When the pump of a pool cleaner stops, the dirt in its hull must not fall back through the suction mouth. This part closes that mouth from above and opens by the flow alone, 95 L/min upward. The mouth's flat sill is 100 mm wide and lies 16 to 39 mm in front of a line of two screws, 72 mm apart. A clamp strip, 8 mm wide and centred on that line, stops 1.2 mm above the seat on two 5.2 mm collars round the screws. The filter hangs 21 mm above the sill, and the walls beside it are 115 mm apart. Chlorinated water, sand and leaves pass all season; 100,000 a year.

A flap that bends needs no hinge for sand to jam. EPDM stands chlorine. The flap has two thicknesses, so it is compression-moulded; a plain sheet off a steel-rule die would be cheaper, but too limp, as the sum below shows. At 100,000 a year a mould with many cavities pays.

Under the clamp the flap is 1.5 mm thick, so the clamp squeezes it by a fifth. From 0.5 mm in front of the strip it is 2.8 mm thick, with the step on top, so that it lies flat on the sill. It is 106 mm wide and runs 42 mm forward of the screws, which overlaps the sill by 3 mm at the front and both sides. Corners have a 5 mm radius. The two holes are 5.4 mm, to pass the collars.

Will it open? The water's push is 1.58 kg/s × 0.69 m/s, about 1.1 N, at some 23 mm from the clamp: 25 N mm. It must not open too far either. At 1.5 mm all over, bending the 12 mm behind the mouth by 38° would take only about 7 N mm, at a modulus of 4 MPa, and at 38° the front edge would lean on the filter, where sand would chafe the mesh. Stiffness grows with the cube of the thickness: at 2.8 mm, with the thin 0.5 mm at the clamp counted in, 27° takes about 25 N mm. The push on a leaning flap falls with the cosine, but its lever along the flap grows by as much, so the flow still gives 25 N mm, and there the flap comes to rest. Its front edge has then risen about 15 mm, and its top stays over 3 mm below the filter. A push a quarter stronger, or rubber a fifth softer, could bring it up to the filter, at 34°. So the rubber is ordered no softer than 60 Shore A, about 3.6 MPa, at which the flap rests at 30°.

The part in CadQuery (millimetres):

```python
"""Inlet flap. Its underside lies at z = 0; y runs backward, and the line of the screws is at y = 100.
MOUTH_HALF and MOUTH_Y give the mouth at its foot; at the sill it is 1 mm smaller on every side."""

import cadquery as cq

MOUTH_HALF = 51
MOUTH_Y = (60, 85)
INLET_SCREWS = [(-36, 100), (36, 100)]

FLAP_T = 1.5  # under the clamp strip
LEAF_T = 2.8  # in front of it: stiff enough that the flow doesn't lay the flap on the filter
STEP_Y = INLET_SCREWS[0][1] - 4.5  # 0.5 mm in front of the strip
COLLAR_D = 5.2
INLET_FLAP = (-MOUTH_HALF - 2, MOUTH_HALF + 2, MOUTH_Y[0] - 2, INLET_SCREWS[0][1] + 5)
sides = INLET_FLAP
screws = INLET_SCREWS
corner = 5

flap = (
    cq.Workplane("XY", origin=(sides[0], sides[2], 0))
    .box(sides[1] - sides[0], sides[3] - sides[2], LEAF_T, centered=False)
    .edges("|Z")
    .fillet(corner)
)
flap = flap.cut(cq.Workplane("XY").pushPoints(screws).circle(COLLAR_D / 2 + 0.1).extrude(LEAF_T))
# thinner where the strip clamps it
flap = flap.cut(
    cq.Workplane("XY", origin=(0, STEP_Y, FLAP_T)).box(120, 20, 5, centered=(True, False, False))
)

result = flap
```
